- Pivot bar of a floating frame that lets a ball-picking roller follow the ground. It swings about its own axis, by 19° in all.
- Datum: the bar's middle. Two aluminium arms, 6 mm thick, are welded on with their inner faces at 478 mm left and right.
- The roller hangs in the arms 197 mm behind. Roller and arms weigh 18 kg.
- At each end a Ø12 shoulder screw, with an M10 thread 16 mm long, turns in a fixed bush. The bushes' flanges are 1,000 mm apart.
- A wall stands 26 mm ahead of the axis.
- If a hump lifts one end of the roller, the other should come up with it, within about 5 mm.
- Wet grass. 150 a year.

This bar is a torsion member first and a pivot second. With one end of the roller held up, half of 18 kg hangs on the other arm: 88 × 0.197 = 17 N m. A solid Ø25 bar twists by about 1° over the 962 mm between the arms, which lets the free end sag by 3.3 mm. The stress is under 6 MPa, so stiffness sets the diameter. It also clears the wall by 13.5 mm.

Solid bar takes the pivot screws straight in its ends; a tube would need plugs. The M10 holes are 25 mm deep for a 16 mm thread. They are tapped after the arms are welded on, so that the heat can't spoil the threads.

I saw it to 999 mm, which leaves 0.5 mm at each bush. In 6061 it welds to the aluminium arms, doesn't rust and weighs 1.3 kg.

CAD program (FreeCAD, mm):

```python
"""Swing bar."""

import FreeCAD as App
import Part
from FreeCAD import Vector

WALL = 4
SIDES = (1, -1)
COMB_X = 505
SWING_BAR_D = 25
SWING_BAR_X = COMB_X - WALL - 1.5


def bore(shape, point, way, d, depth, above=0.5):
    """Cuts a hole that runs down from point, against way."""
    return shape.cut(Part.makeCylinder(d / 2, depth + above, point - way * depth, way))


def blind(shape, point, way, d, depth):
    """Cuts a tapped hole that ends in the drill's point."""
    shape = bore(shape, point, way, d, depth)
    return shape.cut(Part.makeCone(d / 2, 0, 0.3 * d, point - way * depth, way * -1))


bar = Part.makeCylinder(SWING_BAR_D / 2, 2 * SWING_BAR_X, Vector(0, 0, -SWING_BAR_X))
for k in SIDES:
    bar = blind(bar, Vector(0, 0, k * SWING_BAR_X), Vector(0, 0, k), 10, 25)

result = bar
Part.show(result)
```
